- Turns a helicopter's stabiliser bar about its own length, to set the pitch of the paddles at its ends.
- Datum: the point where the bar's axis crosses the axis on which the bar teeters. The two are square to each other.
- The bar is 5 mm steel with a 0.5 mm deep flat, centred 33.5 mm from the datum. The seesaw that carries it ends at 30 mm, with a 0.5 mm shim beyond, and is 20 mm wide. On each side it has a teeter pivot, whose screw head reaches out to 21 mm from the bar's axis.
- The control link ends in an M3 ball whose centre is 6 mm above its seat. It must be 36 mm from the bar's axis.
- Teetering by 15 degrees must not change the paddles' pitch.
- About 2 N at the ball in flight; allow 20 N for handling.
- 1,350 rpm, outdoors. 300 a year.

Teeter leaves the pitch alone only if the ball lies on the teeter axis. The bar can be gripped only outside the seesaw, so the arm is cranked: it starts at 30.5 mm along the bar, goes out sideways, and turns back round the seesaw. Its seat lies 30 mm from the bar's axis, which puts the ball's centre at 36. Its inner face there lies at 24 mm, 3 mm clear of the pivot's screw head.

It is milled from 7075 plate. Round the bar it is 12 mm thick, which gives the M3 set screw on the flat 3.5 mm of thread above the bar. The rest is 7 mm thick and about 6 wide.

Because of the crank, 20 N at the ball both bends and twists the arm: about 600 N mm and 670 N mm, or some 25 MPa in all. The bar's bore is 5.03 mm, a close sliding fit.

The part in OpenSCAD (millimetres):

```openscad
// Bar arm.

$fn = 96;

SIDES = [0, 1];
BALL_UP = 6;
LEVER_T = 6;
BAR_D = 5;
SEESAW_L = 60;
BAR_ARM = 36;
BAR_SCREW = SEESAW_L / 2 + 0.5 + LEVER_T / 2;
eps = 0.01;

module hole(d, depth) {
    translate([0, 0, -eps])
        cylinder(d = d, h = depth + 2 * eps);
}

// A box from the spans along x, y and z.
module brick(x, y, z) {
    translate([x[0], y[0], z[0]])
        cube([x[1] - x[0], y[1] - y[0], z[1] - z[0]]);
}

// The points of the arc that rounds corner p, on the way from a to b.
function rounded(a, p, b, r, steps = 24) =
    let (
        u = (p - a) / norm(p - a),
        v = (b - p) / norm(b - p),
        turn = atan2(u[0] * v[1] - u[1] * v[0], u * v),
        side = sign(turn),
        centre = p - u * r * tan(abs(turn) / 2) + side * r * [-u[1], u[0]],
        start = atan2(u[1], u[0]) - side * 90
    )
    [for (i = [0 : steps])
        let (t = start + turn * i / steps)
        centre + r * [cos(t), sin(t)]];

// A polygon with rounded corners; each corner is [x, y, r].
module outline(corners) {
    n = len(corners);
    function at(i) = let (c = corners[(i + n) % n]) [c[0], c[1]];
    polygon([
        for (i = [0 : n - 1])
            each corners[i][2] > 0
                ? rounded(at(i - 1), at(i), at(i + 1), corners[i][2])
                : [at(i)]
    ]);
}

// Origin at the seesaw's middle. It is cranked back so that its ball lies on
// the teeter axis, and teeter leaves the paddles' pitch alone.
module bar_arm() {
    near = BAR_SCREW - LEVER_T / 2;
    far = BAR_SCREW + LEVER_T / 2;
    face = BALL_UP - BAR_ARM;

    difference() {
        linear_extrude(height = 12, center = true)
            outline([
                [6, near, 0],
                [6, far, 0],
                [-15, far, 8],
                [face, 18, 8],
                [face, -4, 0],
                [face + LEVER_T, -4, 0],
                [face + LEVER_T, 16, 4],
                [-12.5, near, 4]
            ]);

        for (s = SIDES)
            mirror([0, 0, s])
                brick([face - eps, -6], [-4 - eps, far + eps], [3.5, 6 + eps]);

        translate([0, far, 0])
            rotate([90, 0, 0])
                hole(BAR_D + 0.03, LEVER_T);
        translate([face, 0, 0])
            rotate([0, 90, 0])
                hole(3, LEVER_T);
        translate([0, BAR_SCREW, 0])
            hole(3, 6);
    }
}

bar_arm();
```
